- Closes the rear of a gearbox near a robot's wrist, so that its grease doesn't run back into the hollow forearm.
- Datum: the front face of the housing; depths run rearward.
- Housing: 192 mm bore, 32 deep, ending in a step that narrows to 184 mm. The room behind it is nowhere narrower than that.
- The gearbox body fills the first 14 mm. Its gears sweep 163 mm across down to 27 mm, and its input sleeve, 58 mm across, reaches 46 mm.
- A 45 mm shaft runs through at 2,000 rpm, sealed by a 45 × 62 × 8 lip seal.
- Grease enters and leaves through two ports in the housing, opposite each other, 19.5 mm deep.
- 500 a year.

The gearbox itself can hold the cup. A rim 191.9 mm across lies between the housing's step and the gearbox, 17.8 mm long in an 18 mm gap, so it needs no screws.

Inside, 168 mm clears the gears by 2.5 mm all round. The floor lies at 48 mm, 2 mm behind the input sleeve, which keeps the grease volume small. The floor is 12 mm thick, with a 62 mm pocket, 9 deep, for the lip seal. Behind the step the outside shrinks to 178 mm to pass the narrow part.

Two 6 mm holes through the rim line up with the housing's ports. An O-ring groove at 27 mm lies behind them, so fresh grease can't slip past outside.

The part carries only grease pressure. Aluminium 6061 is light so far out on the arm, and turning from bar gives every seat; the ports are cross-drilled.

CAD program (OpenSCAD, mm):

```openscad
// Seal cup.

$fn = 360;
eps = 0.5;

CORD = 3;  // of the O-rings

// the J4 reducer
BODY = 192;
BACK = 14;

// the cup shuts the back of the J4 reducer
CUP_SEAT = 32;
CUP_CORD = -27;
CUP_GREASE = -19.5;
CUP_FLOOR = -48;
SHAFT_SEAL = [45, 62, 8];

PORT_D = 6;
PORT_DEPTH = 13;

spigot = BODY / 2 - 0.05;
top = -BACK - 0.2;
bottom = CUP_FLOOR - 12;
seal = SHAFT_SEAL[1] / 2;
edge = 0.5;

// A profile of (radius, height), with its chamfers.
module seal_cup() {
    polygon([
        [26, bottom],
        [89 - 2, bottom], [89, bottom + 2],
        [89, -CUP_SEAT],
        [spigot - edge, -CUP_SEAT], [spigot, -CUP_SEAT + edge],
        [spigot, top - edge], [spigot - edge, top],
        [84, top],
        [84, CUP_FLOOR],
        [seal + edge, CUP_FLOOR], [seal, CUP_FLOOR - edge],
        [seal, CUP_FLOOR - 9],
        [26, CUP_FLOOR - 9]
    ]);
}

// An O-ring's groove in a spigot; the cord is squeezed by a fifth.
module cord_groove(d, middle) {
    translate([d / 2 - 0.8 * CORD, middle - 2])
        square([0.8 * CORD + eps, 4]);
}

// set in line with the housing's grease ports
module cup_ports() {
    for (angle = [90, 270])
        rotate([0, 0, angle])
            translate([BODY / 2 - PORT_DEPTH, 0, CUP_GREASE])
                rotate([0, 90, 0])
                    cylinder(d = PORT_D, h = PORT_DEPTH + eps);
}

difference() {
    rotate_extrude()
        difference() {
            seal_cup();
            cord_groove(BODY, CUP_CORD);
        }
    cup_ports();
}
```
